Between two glass plates, this layer forms all channels of a cell sorting chip. Datum: chip centre, x along the flow, cover side up.

- Outline 37 x 18.5 mm, corner at +x, -y cut off by 2 mm; four 2.1 mm pin holes at (±12, ±6.9).
- 1.4 mm ports on y = 0. Inlets: sample -8.3, side sheath -12, depth sheath -15.7. Outlets: waste 8.3, collected cells 12, vent 15.7.
- Grooves in both glasses cross y = 0 at x = -2.7, 0.44 mm wide, running out at y = ±2.74; depth sheath must enter both ends equally.
- Flat 0.8 mm tips at (0, ±1.115) bend the 0.13 mm cover by 1 µm, one in, one out. This must shift a cell 50 µm sideways, to either side.
- Sample passages at least 40 µm; 2 bar.
- One piece, all at one voltage while the cover is joined.
- Bleach (only dilute and briefly), ethanol, 121 °C.
- 500 a year.

Gaps of some 50 µm with upright walls call for deep reactive ion etching, hence crystal silicon. One mask pattern sets them all.

Chambers 1.9 mm across sweep about 1.4 nl, and 1.4 nl / (0.1 x 0.24 mm) gives 58 µm, so the layer is 0.1 mm thick and the main channel 0.24 mm wide. The chambers sit behind a wall of 0.045 mm, pierced by throats 0.06 mm wide. 

A fork 0.33 mm downstream has mouths of 0.05 and 0.06 mm. Its outer branches merge behind the waste port, so cells moved to either side are collected. Serpentines about 72 mm long vent the chambers and pass almost nothing during a pulse.

The inner sheath loop meets the main channel from both sides. The outer one stops at y = ±1.25, between the grooves.

The channels ring three islands. Six ties, 0.02 mm thick, keep the layer one piece and carry the voltage, with 0.08 mm clear below.

The part in build123d (millimetres):

```python
"""Channel layer. Until it is bonded to the base, it stands on the uncut back of its wafer, which is then lapped away."""

from math import asin, atan2, cos, hypot, sin
from build123d import *

LENGTH, WIDTH = 37, 18.5
KEY = 2  # one corner at the outlet end is cut off, and tells the right way round in the holder
SILICON_T = 0.1  # also the depth of every channel, kept small so that a short pump stroke shifts a cell far
FIX_D, FIX_X, FIX_Y = 2.1, 24, 13.8
FIX_HOLES = [(i * FIX_X / 2, j * FIX_Y / 2) for i in (-1, 1) for j in (-1, 1)]
PORT_D, PORT_FIRST, PORT_PITCH = 1.4, 8.3, 3.7
WASTE_X, COLLECT_X, VENT_X = (PORT_FIRST + k * PORT_PITCH for k in range(3))
SAMPLE_X, SIDE_SHEATH_X, DEPTH_SHEATH_X = -WASTE_X, -COLLECT_X, -VENT_X
PORTS = [(x, 0) for x in (DEPTH_SHEATH_X, SIDE_SHEATH_X, SAMPLE_X, WASTE_X, COLLECT_X, VENT_X)]
MAIN_W, LOOP_W, LOOP_R = 0.24, 0.45, 0.4
INNER_LOOP = (-10.9, -4.8, 2.95)
OUTER_LOOP = (-14.6, -2.7, 6.1)
BRIDGE = 2.5  # gap in the outer loop; a groove in each glass spans it and feeds from above and below
GROOVE_X = OUTER_LOOP[1]
CHAMBER_D, CHAMBER_WALL, THROAT_W = 1.9, 0.045, 0.06
CHAMBER_Y = MAIN_W / 2 + CHAMBER_WALL + CHAMBER_D / 2
FINE_W = 0.1
WAVES, WAVE_SPAN, WAVE_LOW, WAVE_HIGH = 16, 14.3, 2.6, 4.5
WAVE_R = WAVE_SPAN / (2 * WAVES - 1) / 2
FORK_X, FLARE_X, TIP_T, MOUTH_W = 0.33, 1, 0.04, 0.06
FORK_R = 1.2  # the outer branches' bend round the waste port
LIP_R = 0.015  # on the tips and on the lips of the throats
TIE_W, TIE_L, TIE_T = 0.05, 0.6, 0.02
TIE_PAIRS = [(sum(INNER_LOOP[:2]) / 2, INNER_LOOP[2] / 2), (WASTE_X, FORK_R), (WAVE_SPAN - WAVE_R, WAVE_HIGH)]


def outline(side=-1):
    """The chip's corners; the cut one lies on that side of the centreline."""
    x, y = LENGTH / 2, side * WIDTH / 2
    return [(-x, -y), (x, -y), (x, y - side * KEY), (x - KEY, y), (-x, y)][::side]


def sheath_loop(left, right, height):
    with BuildSketch() as loop:
        with Locations(((left + right) / 2, 0)):
            RectangleRounded(right - left + LOOP_W, height + LOOP_W, LOOP_R + LOOP_W / 2)
            RectangleRounded(right - left - LOOP_W, height - LOOP_W, LOOP_R - LOOP_W / 2, mode=Mode.SUBTRACT)
    return loop.sketch


def teardrop(nose, radius):
    """A wedge that runs from the points of its nose, at a tangent, into a round about the waste port."""
    x, y = nose[-1]
    slope = asin(radius / hypot(WASTE_X - x, y)) - atan2(y, WASTE_X - x)
    tangent = (WASTE_X - radius * sin(slope), radius * cos(slope))
    with BuildSketch() as drop:
        with BuildLine():
            Polyline((FORK_X, 0), *nose, tangent)
            RadiusArc(tangent, (WASTE_X + radius, 0), radius)
            mirror(about=Plane.XZ)
        make_face()
    return drop.sketch


def fork():
    """Two collecting branches that merge behind the waste port, and the waste branch between them."""
    with BuildSketch() as branches:
        Polygon((FORK_X, 0), (WASTE_X, 0), (WASTE_X, FINE_W / 2), (FLARE_X, FINE_W / 2), (FORK_X, MOUTH_W / 2), align=None)
        mirror(about=Plane.XZ)
        outside = teardrop([(FORK_X, MAIN_W / 2)], FORK_R + FINE_W / 2)
        inside = teardrop([(FORK_X, MOUTH_W / 2 + TIP_T), (FLARE_X, MAIN_W / 2)], FORK_R - FINE_W / 2)
        add(outside - inside)
    return branches.sketch


def serpentines():
    """One from each chamber; they meet on the centreline."""
    crest, trough = WAVE_HIGH - WAVE_R, WAVE_LOW + WAVE_R
    with BuildSketch() as bend:
        Circle(WAVE_R + FINE_W / 2)
        Circle(WAVE_R - FINE_W / 2, mode=Mode.SUBTRACT)
        split(bisect_by=Plane.XZ, keep=Keep.BOTTOM)
    with BuildSketch() as vents:
        for k, foot in enumerate([CHAMBER_Y] + [trough] * (2 * WAVES - 2) + [0]):
            with Locations((2 * k * WAVE_R, (foot + crest) / 2)):
                Rectangle(FINE_W, crest - foot)
        with Locations([((4 * k + 1) * WAVE_R, crest) for k in range(WAVES)]):
            add(bend.sketch)
        with Locations([((4 * k + 3) * WAVE_R, trough) for k in range(WAVES - 1)]):
            add(bend.sketch, rotation=180)
        mirror(about=Plane.XZ)
    return vents.sketch


def channel_pattern():
    """All that is cut through the silicon: one pattern sets every gap."""
    straights = [
        (DEPTH_SHEATH_X, OUTER_LOOP[0], MAIN_W),
        (SIDE_SHEATH_X, INNER_LOOP[0], MAIN_W),
        (SAMPLE_X, FORK_X, MAIN_W),
        (WASTE_X + FORK_R, COLLECT_X, FINE_W),
        (WAVE_SPAN, VENT_X, MAIN_W),
    ]
    with BuildSketch() as channels:
        # sheath loops
        add(sheath_loop(*OUTER_LOOP))
        with Locations((GROOVE_X, 0)):
            Rectangle(2 * LOOP_W, BRIDGE, mode=Mode.SUBTRACT)
        add(sheath_loop(*INNER_LOOP))
        # chambers, throats, vents and fork
        with Locations((0, CHAMBER_Y), (0, -CHAMBER_Y)):
            Circle(CHAMBER_D / 2)
        Rectangle(THROAT_W, 2 * CHAMBER_Y)
        add(serpentines())
        add(fork())
        # main channel, ports and their stubs
        for x0, x1, width in straights:
            with Locations(((x0 + x1) / 2, 0)):
                Rectangle(x1 - x0, width)
        with Locations(PORTS):
            Circle(PORT_D / 2)
        # rounded lips and tips
        lips = [v for v in channels.vertices() if abs(v.X) < THROAT_W and abs(v.Y) < MAIN_W]
        tips = [v for v in channels.vertices() if abs(v.X - FORK_X) < LIP_R and abs(v.Y) < MOUTH_W + TIP_T]
        fillet(lips + tips, LIP_R)
        # fixation holes
        with Locations(FIX_HOLES):
            Circle(FIX_D / 2)
    return channels.sketch


stock = 0

with BuildPart() as layer:
    with BuildSketch(Plane.XY.offset(-stock)):
        Polygon(*outline(), align=None)
        add(channel_pattern(), mode=Mode.SUBTRACT)
    extrude(amount=SILICON_T + 2 * stock)
    with BuildSketch(Plane.XY.offset(SILICON_T - TIE_T)):
        with Locations([(x, side * y) for x, y in TIE_PAIRS for side in (-1, 1)]):
            Rectangle(TIE_W, TIE_L)
    extrude(amount=TIE_T + stock)

result = layer.part
```
